This is the station-side wall of a tote vehicle's hood, 150 a year. Datum: the hood's lower edge at mid-length.

The outer faces of the hood's front and rear panels lie 335 mm to each side. At 355 mm up the panels fold inward as shoulders, with a 4 mm outer radius, and behind the guide rails they rise again to 389 mm. The hood stands on 4 mm feet at both ends; between them the vehicle's rim lies 4 mm below the datum.

Totes pass over the wall on 50 mm rollers with axles 326 mm up, the first 28.5 mm behind the wall's inner face. No finger may be drawn in. The guide rails' outer faces are 222 mm to each side.

A battery slides out, centred 40 mm toward the nose: 266 mm wide over its ears, from 9 to 139 mm up. Its 320 x 174 mm door, centred 88 mm up, has M4 screws at its four corners, 300 x 154 mm apart, and at the top middle.

An optical link, 44 mm wide, looks out 225 mm toward the nose, 203 mm up, between two M5 screws 40 mm apart in height. A sensor sits 150 mm toward the tail, 268 mm up: two M3 screws 25 mm apart, and a 7 mm lead hole between them.

A wall with openings and no load to speak of can be one flat sheet: 2 mm DC01, laser-cut, its edges broken before painting, and welded to the hood's end panels. It is 670 mm wide and 355 mm high. Between the feet it reaches 3 mm lower and closes the gap to the rim down to 1 mm.

The tote's gate is 444 mm wide, out to the rails' outer faces. Its sill lies 328 mm up, practically level with the first axle. A higher sill would face the roller's upper curve and form a narrowing wedge that draws a finger in.

The battery opening is 280 mm wide, which leaves 7 mm beside each ear, and ends 155 mm up. It is open at the bottom, because a sill under the battery would be a strip at most 12 mm high.

Five holes for pressed-in M4 nuts surround it for the door. The link gets a 50 x 34 mm window. The sensor gets two holes for M3 nuts and one for its lead.

The model, in CadQuery:

```python
"""Hood left. It drops below the rollers' tops to let the tote pass.

Drawn flat from the datum: x points to the nose, y up, and the outer face lies at z = 2.
"""

import cadquery as cq

CORNERS = [(1, -1), (-1, -1), (1, 1), (-1, 1)]  # signs of the door's four corners
CLINCH = {3: (4.2, 6.3, 1.5), 4: (5.4, 7.9, 2), 5: (6.4, 8.7, 2), 6: (8.7, 11, 4)}  # self-clinching nuts: hole, body, height
LEAD_HOLE = 7
WALL_TOP = 210
SHEET = 2  # the hood's sheet
RIM_T = 3
RIM_TOP = WALL_TOP + RIM_T
BATTERY_Y = -40
POST_Y = 225
POST_NUTS = (255, 400, 440)
HOOD_X = 350
HOOD_Y = 335
HOOD_SHOULDER = 572
HOOD_FOOT, HOOD_FOOT_Y = (2 * HOOD_X, 20, 4), 341  # the foot at each end: length, width and thickness, and how far out its middle lies
HOOD_BOTTOM = RIM_TOP + HOOD_FOOT[2]
GATE_SILL = 545
RAIL_GAP = 420
RAIL_T = 12
UPSTAND_Y = RAIL_GAP / 2 + RAIL_T
DOOR_Z, DOOR_SIZE, DOOR_LAP = 305, (320, 174), 20  # the battery's
DOOR_SCREWS = [(sx * (DOOR_SIZE[0] - DOOR_LAP) / 2, sy * (DOOR_SIZE[1] - DOOR_LAP) / 2) for sx, sy in (*CORNERS, (0, 1))]
GATE_SENSOR_AT = (-150, 485)
GATE_SENSOR_SCREWS = 25


def hood_side():
    """Between the feet it reaches down to 1 above the vehicle's rim."""
    foot_gap = HOOD_FOOT[2] - 1
    tongue = (
        cq.Workplane("XY")
        .box(2 * HOOD_FOOT_Y - HOOD_FOOT[1] - 1, foot_gap, SHEET, centered=(True, False, False))
        .translate((0, -foot_gap, 0))
    )
    return (
        cq.Workplane("XY")
        .box(2 * HOOD_Y, HOOD_SHOULDER - HOOD_BOTTOM, SHEET, centered=(True, False, False))
        .edges("|Z and >Y")
        .fillet(2 * SHEET)
        .union(tongue)
    )


def window(width, height, radius, x, y):
    """A round-cornered opening's cutter, centred on x, y."""
    return (
        cq.Workplane("XY")
        .box(width, height, SHEET, centered=(True, True, False))
        .edges("|Z")
        .fillet(radius)
        .translate((x, y, 0))
    )


LINK_Z = sum(POST_NUTS[1:]) / 2
door_x, door_y = -BATTERY_Y, DOOR_Z - HOOD_BOTTOM
sensor_x, sensor_y = GATE_SENSOR_AT[0], GATE_SENSOR_AT[1] - HOOD_BOTTOM

panel = (
    hood_side()
    .cut(window(2 * UPSTAND_Y, 2 * (HOOD_SHOULDER - GATE_SILL), 5, 0, HOOD_SHOULDER - HOOD_BOTTOM))
    .cut(window(50, 34, 5, POST_Y, LINK_Z - HOOD_BOTTOM))  # for the optical link
    .cut(window(DOOR_SIZE[0] - 2 * DOOR_LAP, DOOR_SIZE[1], 6, door_x, door_y - DOOR_LAP))  # the battery's way, without a sill
)
panel = (
    cq.Workplane("XY")
    .add(panel.val())
    .pushPoints([(door_x + x, door_y + y) for x, y in DOOR_SCREWS])
    .circle(CLINCH[4][0] / 2)
    .cutBlind(SHEET)
    .pushPoints([(sensor_x, sensor_y)])
    .circle(LEAD_HOLE / 2)
    .cutBlind(SHEET)
    .pushPoints([(sensor_x + s * GATE_SENSOR_SCREWS / 2, sensor_y) for s in (-1, 1)])
    .circle(CLINCH[3][0] / 2)
    .cutBlind(SHEET)
)

result = panel
```
